We need a shelf for the torso cage of a running robot, 200 a year, two per robot. One carries the battery in its tray, the other the power board on spacers.

It goes in from the front between two upright walls, 8 mm thick, whose inner faces are 130 mm apart. Take x = 0 midway between them and y backward; the walls run from y = -58 to 50. Each wall has M4 clearance holes at y = -52 and y = 44, all at one height, and the shelf must also tie the walls together through them. Tray and spacers take M3 screws from above at x = ±54, y = -38 and 30.

The battery weighs 2.7 kg. Allow 10 g in a fall, 265 N. Every gram up here has to be carried by the legs.

One plate can do both jobs, since tray and spacers share a hole pattern. I mill it from 6061 plate, 130 x 108 x 8 mm.

The thickness comes from the edges. The wall screws enter there, and an M4 thread in 8 mm leaves 2 mm above and below. The threads are 10 mm deep, and the four M3 holes are tapped right through.

Two windows of 43 x 92 mm take out about 170 g. They leave 8 mm strips at front and back, an 8 mm rib in the middle and 18 mm at each side, where the M3 and M4 threads need metal. The 8 mm corner radii let an ordinary cutter run round.

The front and back strips span the walls. With all 265 N at mid-span they see 265 x 130 / 4 / 171 = 50 MPa, well below the alloy's yield of about 275.

CAD program (build123d, mm):

```python
"""Deck."""

import math
from build123d import *

CAGE_X = 65
CAGE_T = 8
CAGE_Y = (-58, 50)
DECK_SCREWS_Y = (-52, 44)
POWER_BOARD_SCREW = (54, 34)
POWER_BOARD_Y = -4
PITCH = {2: 0.4, 3: 0.5, 4: 0.7, 5: 0.8, 6: 1, 8: 1.25}


def level(z):
    return Plane.XY.offset(z)


def spot(at, way):
    """The face at a point, looking the given way."""
    return Plane(at, z_dir=way)


def both(points):
    """The points and their mirror images along the first axis."""
    return [*points, *((-p[0], *p[1:]) for p in reversed(points))]


def grid(u, v):
    return both([(u, -v), (u, v)])


def outline(corners, bevel=False):
    """A sketch through corners (u, v) or (u, v, size); size is a radius, or with bevel a chamfer."""
    points, ends = [Vector(*c[:2]) for c in corners], []
    with BuildSketch(mode=Mode.PRIVATE) as sketch:
        with BuildLine():
            for k, (corner, point) in enumerate(zip(corners, points)):
                size = corner[2] if len(corner) > 2 else 0
                back, on = (points[k - 1] - point).normalized(), (points[(k + 1) % len(points)] - point).normalized()
                half = math.radians(back.get_angle(on)) / 2
                reach = size if bevel else size / math.tan(half)
                ends.append((point + back * reach, point + on * reach))
                if size and bevel:
                    Line(*ends[-1])
                elif size:
                    ThreePointArc(ends[-1][0], point + (back + on).normalized() * (size / math.sin(half) - size), ends[-1][1])
            for (_, start), (end, _) in zip(ends, ends[1:] + ends[:1]):
                if (end - start).length > 1e-6:
                    Line(start, end)
        make_face()
    face = sketch.sketch.face()
    return Sketch([face if face.normal_at().Z > 0 else -face])


def window(u0, u1, v0, v1, radius=0):
    return outline([(u0, v0, radius), (u1, v0, radius), (u1, v1, radius), (u0, v1, radius)])


def disc(d, *points):
    with BuildSketch(mode=Mode.PRIVATE) as sketch:
        with Locations(*points or [(0, 0)]):
            Circle(d / 2)
    return sketch.sketch


def holes(plane, points, *steps):
    """Sinks stepped holes (diameter, depth) into the part being built, from the plane inward."""
    for d, depth in steps:
        extrude(plane * disc(d, *points), -depth, mode=Mode.SUBTRACT)


def tapped(plane, points, d, depth):
    """Blind threads, drilled three pitches deeper."""
    holes(plane, points, (d, depth), (d - PITCH[d], depth + 3 * PITCH[d]))


TRAY_SCREWS = [(x, y + POWER_BOARD_Y) for x, y in grid(*POWER_BOARD_SCREW)]

with BuildPart() as deck:
    extrude(window(-CAGE_X, CAGE_X, *CAGE_Y), CAGE_T)
    for x0, x1 in ((-47, -4), (4, 47)):
        extrude(window(x0, x1, CAGE_Y[0] + 8, CAGE_Y[1] - 8, 8), CAGE_T, mode=Mode.SUBTRACT)
    holes(level(CAGE_T), TRAY_SCREWS, (3, CAGE_T))
    for x, y in both([(CAGE_X, y) for y in DECK_SCREWS_Y]):
        tapped(spot((x, y, CAGE_T / 2), (x, 0, 0)), [], 4, 10)

result = deck.part
```
